- Lifts a quarter of a 149 g caged drone: 0.37 N in hover near 12,000 rpm, 0.73 N at 17,000 rpm. Turns clockwise, seen from above.
- Datum: top of the motor's bell, on its axis, z up; mm.
- Motor: bell 16.4 across, 6.4 tall. The 1.5 shaft stands 3.5 proud. Two M2 holes lie 5 apart in the bell's top, 1.7 deep. Torque up to 8 mN·m.
- Room: radius 40 to the cage; nothing lower than z −7.
- It must pull off by hand tools for changing, and never by its own thrust.
- An anticlockwise propeller flies beside it; the two must be told apart at a glance.
- Blades get struck. Indoors, dry to humid.
- 60,000 a year.

A large disc hovers on the least power, so I go to 69 mm and keep 5.5 mm from the cage for its bending. Four blades, up to about 12 mm in chord, are pitched from 32° at the root to 22° at the tip.

PA6 stands blows and fills the blades' 0.65 mm edges. A two-plate mould parts along the blades; under each one the hub is drafted the other way, so there are no slides.

The boss is bored 1.43 mm and pressed on the 1.5 mm shaft. I estimate that it still holds 4 N when the nylon is damp and warm, against 0.73 N of thrust; that is to be tested. Grip alone shouldn't carry torque, so two 1.45 mm pegs enter the bell's holes: 8 mN·m over 5 mm is 1.6 N each.

The ring hub stands 0.2 mm clear of the bell, so only the shaft centres it. A cross joins ring and boss and leaves the bell's top open. Two dimples in the rim mean clockwise.

The model, in build123d:

```python
"""Propeller CW."""

import math
from build123d import *

DRAFT, SHUT_DRAFT, DEEP_DRAFT = 1, 3, 0.6
LEAD_IN = 0.3
MARK_D = 1.2
MARK_DEPTH = 0.35
MARK_PITCH = 2.4
SHAFT_D = 1.5
T_MOUNT = 5  # the bell's two M2 holes, as on stock motors
PROP_D, BLADES = 69, 4
HUB_D, HUB_TOP, HUB_BOTTOM, HUB_MOUTH, HUB_DRAFT = 19.6, 2, -5.5, 14.4, 1.5
HUB_BORE, HUB_SPOKE_W = 16.8, 1.7
PROP_BOSS_D, PROP_BOSS_H = 4.4, 2.5
SHAFT_GRIP = 0.07
PEG_D, PEG_L = 1.45, 1.2
BLADE_EDGE, BLADE_NOSE = 0.65, 0.18
BLADE = [(7, 3.6, 3.6, -2, 32, 1.3), (14, 5.2, 4.8, -2, 29, 1.2), (21, 5.9, 5.2, -2, 26, 1.1), (28, 5, 5, -2, 24, 1), (35, 2.6, 4.6, -2, 22, 0.9)]
ON_BASE = (Align.CENTER, Align.CENTER, Align.MIN)


def lean(height, draft=DRAFT):
    return abs(height) * math.tan(math.radians(draft))


def oblong(x0, x1, y0, y1, radius=0):
    with BuildSketch() as plan:
        with Locations(((x0 + x1) / 2, (y0 + y1) / 2)):
            Rectangle(abs(x1 - x0), abs(y1 - y0))
        if radius:
            fillet(plan.vertices(), radius)
    return plan.sketch


def disc(d, x=0, y=0):
    with BuildSketch() as plan:
        with Locations((x, y)):
            Circle(d / 2)
    return plan.sketch


def drafted(plan, wide, narrow, draft=DRAFT):
    """The plan, full size at height wide, drawn in by the draft toward height narrow."""
    with BuildPart() as prism:
        extrude(plan, abs(narrow - wide), taper=draft)
    return Pos(0, 0, wide) * (prism.part if narrow > wide else prism.part.mirror(Plane.XY))


def hand_marks(hand, x, top):
    """Dimples side by side in a face at height top."""
    return [drafted(disc(MARK_D, x, y), top, top - MARK_DEPTH, 20) for y in ((0,) if hand > 0 else (-MARK_PITCH / 2, MARK_PITCH / 2))]


def blade_edges(row, hand):
    """Leading edge, middle and trailing edge of a section's camber line, as (y, z)."""
    _, ahead, behind, z, attack, _ = row
    half = (ahead + behind) / 2
    rise, middle = half * math.tan(math.radians(attack)), (ahead - behind) / 2
    return Vector(hand * ahead, z + rise), Vector(hand * middle, z + 0.08 * half), Vector(-hand * behind, z - rise)


def under_blade(hand, past=0.5):
    """All that lies under a blade's camber line: the lower half of the mould forms it."""
    with BuildPart() as under:
        for row in BLADE:
            lead, middle, trail = blade_edges(row, hand)
            lead, trail = lead + Vector(hand * past, 0), trail - Vector(hand * past, 0)
            low = HUB_BOTTOM - 1
            with BuildSketch(Plane.YZ.offset(row[0])):
                with BuildLine():
                    ThreePointArc(lead - Vector(hand * past, 0), middle, trail + Vector(hand * past, 0))
                    Polyline(trail + Vector(hand * past, 0), trail, (trail.X - hand * lean(trail.Y - low, 5), low),
                             (lead.X + hand * lean(lead.Y - low, 5), low), lead, lead - Vector(hand * past, 0))
                make_face()
        loft()
    return under.part


hand = -1

edge, nose = Vector(0, BLADE_EDGE / 2), Vector(hand * BLADE_NOSE, 0)
with BuildPart() as blade:
    for row in BLADE:
        lead, middle, trail = blade_edges(row, hand)
        half = Vector(0, row[5] / 2 / math.cos(math.radians(row[4])))
        with BuildSketch(Plane.YZ.offset(row[0])):
            with BuildLine():
                ThreePointArc(lead + edge, middle + half, trail + edge)
                ThreePointArc(trail + edge, trail - nose, trail - edge)
                ThreePointArc(trail - edge, middle - half, lead - edge)
                ThreePointArc(lead - edge, lead + nose, lead + edge)
            make_face()
    loft()
    Cylinder(PROP_D / 2, 20, rotation=(0, 0, 180), mode=Mode.INTERSECT)
with BuildPart() as root:  # under each blade the hub is drafted the other way
    add(drafted(disc(HUB_D + 0.05 + 2 * lean(HUB_TOP - HUB_BOTTOM, HUB_DRAFT)), HUB_TOP, HUB_BOTTOM, HUB_DRAFT), rotation=(0, 0, 180))
    add(Pos(0, 0, 0.1) * under_blade(hand, 0.6), mode=Mode.INTERSECT)
with BuildPart() as prop:
    add(drafted(disc(HUB_D), HUB_BOTTOM, HUB_TOP, HUB_DRAFT), rotation=(0, 0, 45))
    fillet(prop.edges().group_by(Axis.Z)[-1], 0.7)
    with PolarLocations(0, BLADES):
        add(root.part)
        add(blade.part)
    add(drafted(disc(HUB_BORE + 2 * lean(HUB_BOTTOM, DEEP_DRAFT)), HUB_BOTTOM, 0, DEEP_DRAFT), rotation=(0, 0, 45), mode=Mode.SUBTRACT)
    add(drafted(disc(HUB_BORE + 2 * LEAD_IN), HUB_BOTTOM, HUB_BOTTOM + 2 * LEAD_IN, 30), rotation=(0, 0, 45), mode=Mode.SUBTRACT)
    add(drafted(disc(HUB_MOUTH + 0.4), HUB_TOP, 0, 6), rotation=(0, 0, 45), mode=Mode.SUBTRACT)
    # A cross carries the boss, which is pressed on the 1.5 mm shaft; two pegs in the bell's T-mount holes take the torque
    with PolarLocations(0, 2, 0, 180):
        add(drafted(oblong(-HUB_MOUTH / 2 - 0.6, HUB_MOUTH / 2 + 0.6, -HUB_SPOKE_W / 2, HUB_SPOKE_W / 2), 0, HUB_TOP, SHUT_DRAFT))
    add(drafted(disc(PROP_BOSS_D), 0, PROP_BOSS_H, SHUT_DRAFT), rotation=(0, 0, 45))
    with PolarLocations(T_MOUNT / 2, 2):
        add(drafted(disc(PEG_D), 0, -PEG_L, SHUT_DRAFT))
    Cylinder((SHAFT_D - SHAFT_GRIP) / 2, PROP_BOSS_H, align=ON_BASE, mode=Mode.SUBTRACT)
    add(drafted(disc(SHAFT_D + LEAD_IN), 0, 2 * LEAD_IN, 32), mode=Mode.SUBTRACT)
    add([Rot(0, 0, 45) * mark for mark in hand_marks(hand, HUB_MOUTH / 2 + 0.95, HUB_TOP)], mode=Mode.SUBTRACT)

result = prop.part
```
